The rubber track of a 283 kg robot runs round a front wheel that also sets its tension. Design the fixed axle that this wheel turns on.

- Datum: the outer face of a steel plate, 15 mm thick, with a 25 mm bore. The axle stands square on it and must come off for repair.
- The wheel is 76 mm wide and begins 26 mm out. Its two 20 × 47 × 14 ball bearings fill the space from 34 to 94 mm, with a spacer between their inner rings.
- A lip seal for a 28 mm shaft runs from 26 to 33 mm.
- A cap in the wheel leaves room up to 100 mm.
- On the plate, clamp washers leave a circle of 130 mm free. The plate's nearest edge is 36 mm from the bore's middle.
- Worst load: 5.2 kN across the axle at the wheel's middle, 64 mm out, in hard reversing.
- Mud and water; 200 a year.

The bearings fix the slender part at 20 mm, and that is where it is weakest. At the shoulder, 34 mm out, the load bends it with 5.2 × 30 = 156 N m. On 20 mm that makes 199 MPa, again and again, at a stepped corner. Hence 42CrMo4, turned and then ground on its seats. Left sharp, that corner would invite a crack, so it has a radius of 0.8 mm, which the bearing's 1 mm corner clears and to which the grinding wheel is dressed. The peak is then about 2.15 × 199 = 428 MPa, and this steel, quenched and tempered, yields at 650. Against cracks it is the swing that counts. The track only ever pulls one way, so the stress runs from 0 to 428, which is 214 either side of 214. Of its 900 MPa tensile strength the steel bears half in endless bending, less a tenth each for the ground surface and the size: 0.5 × 900 × 0.9 × 0.9 = 365. About that mean, 365 × (1 − 214/900) = 278 are left, 1.3 times the swing. A sharp corner would at least treble the 199 MPa: a swing of 299, where only 365 × (1 − 299/900) = 244 are left.

That steel is a poor one to weld, and the axle must come off anyway, so it gets a flange of 68 mm by 10 with six M8 screws on a 50 mm circle. At the plate the load makes 5.2 × 64 = 333 N m, which pulls 333/(3 × 0.025) = 4.4 kN at the worst screw. Tightened to 12 kN, it stays shut. A 24.8 mm spigot centres the axle in the plate.

From the flange a 32 mm root tapers to the seal's 28 mm. The bearing seat is 0.01 mm under size, so the wheel slides on, and a circlip groove at 94.2 mm holds it with 0.3 mm of play: 0.2 up to the groove, and 0.1 that the 1.2 mm ring has in its 1.3 mm slot. The end stops at 97.5 mm, inside the cap.

The model, in CadQuery:

```python
"""Idler axle."""

import cadquery as cq

CLEAR = {3: 3.4, 4: 4.5, 5: 5.5, 6: 6.6, 8: 9, 10: 11, 12: 13, 16: 18}  # clearance holes
SPIGOT = 7  # length of the spigot that centres the axle in the plate
CLIPS = {20: (19, 1.2, 1.3, 2.6)}  # DIN 471: groove, ring, slot, width
SLIP = 0.01
END_PLAY = 0.2  # from the outer bearing to the circlip's groove
TRACK_X = 265
WHEEL_W = 76
WHEEL_X = TRACK_X - WHEEL_W / 2
BEARING_SINK = 8
AXLE_D = 28
AXLE_COLLAR, AXLE_SPIGOT, AXLE_ROOT, AXLE_TAPER = 32, 25, 10, 12
AXLE_FLANGE, AXLE_PCD = 68, 50  # of the idler's axle
ROCKER_X = 189
ROCKER_T = 12
ROCKER_FACE = ROCKER_X + ROCKER_T
PIN_D = 20
SEAT_R = 0.8  # where the bearing seat meets its shoulder; the bearing's own corner is 1
EDGE = 0.5  # square edges are broken, except at grooves

spigot_r = (AXLE_SPIGOT - 0.2) / 2
flange_r = AXLE_FLANGE / 2
shank_r = AXLE_D / 2
seat_r = (PIN_D - SLIP) / 2
groove, _, slot, _ = CLIPS[PIN_D]

shank = AXLE_ROOT + AXLE_TAPER
shoulder = WHEEL_X + BEARING_SINK - ROCKER_FACE
seat_end = shoulder + WHEEL_W - 2 * BEARING_SINK + END_PLAY
tip = seat_end + slot + 2

axle = (
    cq.Workplane("XZ")
    .moveTo(0, -SPIGOT)
    # spigot
    .lineTo(spigot_r - EDGE, -SPIGOT)
    .lineTo(spigot_r, -SPIGOT + EDGE)
    .lineTo(spigot_r, 0)
    # flange
    .lineTo(flange_r - EDGE, 0)
    .lineTo(flange_r, EDGE)
    .lineTo(flange_r, AXLE_ROOT - EDGE)
    .lineTo(flange_r - EDGE, AXLE_ROOT)
    # tapered collar and shank
    .lineTo(AXLE_COLLAR / 2, AXLE_ROOT)
    .lineTo(shank_r, shank)
    .lineTo(shank_r, shoulder - EDGE)
    .lineTo(shank_r - EDGE, shoulder)
    # bearing seat
    .lineTo(seat_r + SEAT_R, shoulder)
    .tangentArcPoint((seat_r, shoulder + SEAT_R), relative=False)
    .lineTo(seat_r, seat_end)
    # circlip's groove
    .lineTo(groove / 2, seat_end)
    .lineTo(groove / 2, seat_end + slot)
    .lineTo(seat_r, seat_end + slot)
    .lineTo(seat_r, tip - EDGE)
    .lineTo(seat_r - EDGE, tip)
    .lineTo(0, tip)
    .close()
    .revolve(360, (0, 0, 0), (0, 1, 0))
)

axle_screws = (
    cq.Workplane("XY")
    .polarArray(AXLE_PCD / 2, 30, 360, 6)
    .circle(CLEAR[8] / 2)
    .extrude(AXLE_ROOT)
)

result = axle.cut(axle_screws)
```
